- One upright shaft turns both rudders of an underwater vehicle, upper and lower, by 25° each way. Datum: hull axis.
- Rudders: each has a 6 mm socket from 34 to 64 mm above or below the axis, with 2 mm athwartships cross pins at 49 and 57.
- Bushes of 6 mm bore lie from 28.7 to 33.7 mm on both sides, and two O-rings of 5.8 x 1.3 from 25.5 to 28.7. Rings and bushes slide on over the ends.
- A fork with a 6 mm bore drives it from 7.15 to 15.75 above the axis. Its M2.5 screw enters from ahead, at 9.95.
- Another 6 mm shaft crosses level, its axis 7 mm behind this one.
- 8 N sideways on each rudder, about 71 mm out; up to 1.1 N m from the servo, at full travel.
- Sea water at both ends. 5 a year.

Both ends stand in sea water and run in seals, so the shaft is of 316 bar, turned, drilled and ground to 5.97 mm. That leaves 1 mm to the shaft that crosses behind it.

Both rudders push the same way, so the part between the bushes sees a steady 8 x 40 = 320 N mm. The fork's screw hole runs fore and aft, along the neutral axis of that bending, and costs little: about 17 MPa. At full travel the servo's pin, 39 mm from this shaft and 14 mm above the hull axis, can also push the fork sideways with 1100 / 39 = 28 N. That adds up to 28 x 17 / 62 x 41 = 315 N mm at the hole, and makes the bending about 35 MPa. The servo's torque adds up to about 41 MPa of shear there. Together they count as about 80 MPa, and 316 yields at 200 or more. The hole is tapped M2.5 through the shaft, so the fork can't slip and needs no nut.

It is 124 mm long, which leaves 2 mm to the floor of each socket. The ends are chamfered and the four pin holes lightly countersunk, because the O-rings slide over them. A hard strike on a rudder bends this shaft, which is then replaced.

CAD program (CadQuery, mm):

```python
"""Rudder shaft."""

import cadquery as cq

LEAD_IN = 0.5
SHAFT_PLAY = 0.03
PIN_EDGE = 0.2  # pin holes that a seal slides over have their edges broken
FIN_BUSH_BORE = 6  # seats H7
RUDDER_SOCKET = 64  # from the hull axis
CROSS_PIN_D = 2
CROSS_PINS = (7, 15)
SHAFT_SHORT = 2
MICRO_UP = 7  # z = 0 under the ears
BOSS_H = 4
ARM_GAP = 0.5
RUDDER_LINK_HUB_L = 8.6
RUDDER_LINK_LIFT = 5  # ears off the hull axis
FORK_T = 3
FORK_GAP = 0.75
HUB_FLATS = 10


def pin_hole(d, depth):
    """A light countersink, so that a seal's lip or an O-ring passes unhurt."""
    r, half = d / 2, depth / 2
    mouth = r + 2 * PIN_EDGE
    return (
        cq.Workplane("XY")
        .polyline([
            (0, -half),
            (mouth, -half),
            (r, -half + 2 * PIN_EDGE),
            (r, half - 2 * PIN_EDGE),
            (mouth, half),
            (0, half),
        ])
        .close()
        .revolve(360, (0, 0, 0), (0, 1, 0))
    )


end, r = RUDDER_SOCKET - SHAFT_SHORT, (FIN_BUSH_BORE - SHAFT_PLAY) / 2
shaft = (
    cq.Workplane("XY")
    .circle(r)
    .extrude(end, both=True)
    .edges("%CIRCLE")
    .chamfer(LEAD_IN)
)

top = RUDDER_LINK_LIFT + MICRO_UP + BOSS_H + ARM_GAP - FORK_GAP
hub_screw = (
    cq.Workplane("YZ", origin=(0, 0, top - (FORK_T + RUDDER_LINK_HUB_L) / 2))
    .circle(2.5 / 2)
    .extrude(HUB_FLATS / 2, both=True)
)
shaft = shaft.cut(hub_screw)

pin = pin_hole(CROSS_PIN_D, FIN_BUSH_BORE)
for side in (-1, 1):
    for back in CROSS_PINS:
        shaft = shaft.cut(pin.translate((0, 0, side * (RUDDER_SOCKET - back))))

result = shaft
```
